- Holds the 50 mm tube of a drone's arm between two deck plates. Two per arm, six arms, 60 drones: 720 a year.
- Datum: the tube's axis. One deck's inner face is 29 mm away, the other's 77 mm. On four arms the near deck is above, on two it is below.
- Both decks have holes for M4 screws 30.5 mm either side of the axis. The near deck also has one on the axis, for a screw that keys the tube at the inner of the two positions.
- Flat side webs lie 36 mm either side of the axis, held by M5 screws 22 mm from it toward the far deck.
- The two positions are 72 mm apart along the tube. With 265 N of lift at the rotor, the outer one takes 2.7 kN.
- The tube must slide in at assembly and then sit without play. Outdoors, wet.

The uneven deck distances suggest two parts, but one does both jobs if it can be turned over. It is a 72 x 106 mm post, 10 mm thick, milled from 6061, with the edge holes drilled in a jig.

The bore is 50.15 mm with a 0.8 mm lead-in, so the tube slides in. A 2.5 mm slit on one side lets an M4 screw close it. That screw enters through the near deck and threads in below the slit, so it also holds the deck down.

The cheeks beside the bore are 10.9 x 10 mm. If one carried the whole 2.7 kN, the direct stress would be 25 MPa, but the load acts 30.5 mm to its side, and bending would add about 415 MPa. 6061-T6 yields at 276 MPa, so one cheek isn't enough. The screw across the slit must carry its half, 1.35 kN or 154 MPa in an M4, and gets thread locker so that it stays tight.

Toward the far deck, a 48 x 38 mm window takes out idle metal. The 12 mm legs beside it have room for the M4 threads. The key screw's hole runs from the near edge into the bore. Every clamp has it, so inner and outer ones are alike.

The part in build123d (millimetres):

```python
"""Root clamp. A post between the decks, slit on one side of its bore; the thread in its crown takes the arm's key screw."""

import math
from build123d import *

ARM_STEP = 48
PITCH = {3: 0.5, 4: 0.7, 5: 0.8, 6: 1}
CLEAR = {3: 3.4, 4: 4.5, 5: 5.5, 6: 6.6}
LEAD_IN = 0.8
CLAMP_NEAR = 29
CLAMP_W = 72
CLAMP_T = 10
CLAMP_SCREW = 30.5
CLAMP_SLIT = 2.5
CLAMP_FAR = CLAMP_NEAR + ARM_STEP
ROOT_WEB_SCREW = -22
STUB_D = 50
UP = (0, 0, 1)
LEFT = (0, 1, 0)
CUT = Mode.SUBTRACT


def rod(d, start, way, length, mode=Mode.ADD):
    add(Solid.make_cylinder(d / 2, length, Plane(start, z_dir=way)), mode=mode)


def hole(d, start, way, depth):
    rod(d, start, way, depth, CUT)


def tapped(d, start, way, depth):
    """A blind thread, drilled three pitches deeper."""
    hole(d, start, way, depth)
    hole(d - PITCH[d], start, way, depth + 3 * PITCH[d])


def both(half):
    return -half, half


def outline(points, plane=Plane.XY):
    """A polygon; a third number rounds that corner."""
    face = Face(Wire.make_polygon([p[:2] for p in points]))
    for x, y, *r in points:
        if r and r[0]:
            face = face.fillet_2d(r[0], [min(face.vertices(), key=lambda v: math.hypot(v.X - x, v.Y - y))])
    return plane * face


def tube_bore(d, start, way, length, lead=LEAD_IN):
    """A seat for a tube, with a lead-in at each mouth."""
    r = d / 2
    section = outline([(0, 0), (r + lead, 0), (r, lead), (r, length - lead), (r + lead, length), (0, length)], Plane.XZ)
    add(Plane(start, z_dir=way) * Solid.revolve(section, 360, Axis.Z), mode=CUT)


CLAMP_BORE = STUB_D + 0.15
CLAMP_THREADS = [(CLAMP_SCREW, -CLAMP_SLIT / 2, -1), (-CLAMP_SCREW, CLAMP_NEAR, -1), (CLAMP_SCREW, -CLAMP_FAR, 1), (-CLAMP_SCREW, -CLAMP_FAR, 1)]


def clamp_outline():
    return outline([(x, y, 1) for x, y in ((-CLAMP_W / 2, -CLAMP_FAR), (CLAMP_W / 2, -CLAMP_FAR), (CLAMP_W / 2, CLAMP_NEAR), (-CLAMP_W / 2, CLAMP_NEAR))])


half = CLAMP_W / 2
with BuildPart() as clamp:
    with BuildSketch():
        add(clamp_outline())
        with Locations((0, -52)):
            RectangleRounded(48, 38, 9, mode=CUT)
        with Locations((half, 0)):
            Rectangle(half, CLAMP_SLIT, mode=CUT)
    extrude(amount=CLAMP_T / 2, both=True)
    tube_bore(CLAMP_BORE, (0, 0, -CLAMP_T / 2), UP, CLAMP_T)
    hole(4, (0, 0, 0), LEFT, CLAMP_NEAR)
    hole(CLEAR[4], (CLAMP_SCREW, 0, 0), (0, 1, 0), CLAMP_NEAR)
    for x, y, way in CLAMP_THREADS:
        tapped(4, (x, y, 0), (0, way, 0), 10)
    for side in both(1):
        tapped(5, (side * half, ROOT_WEB_SCREW, 0), (-side, 0, 0), 10)

result = clamp.part
```
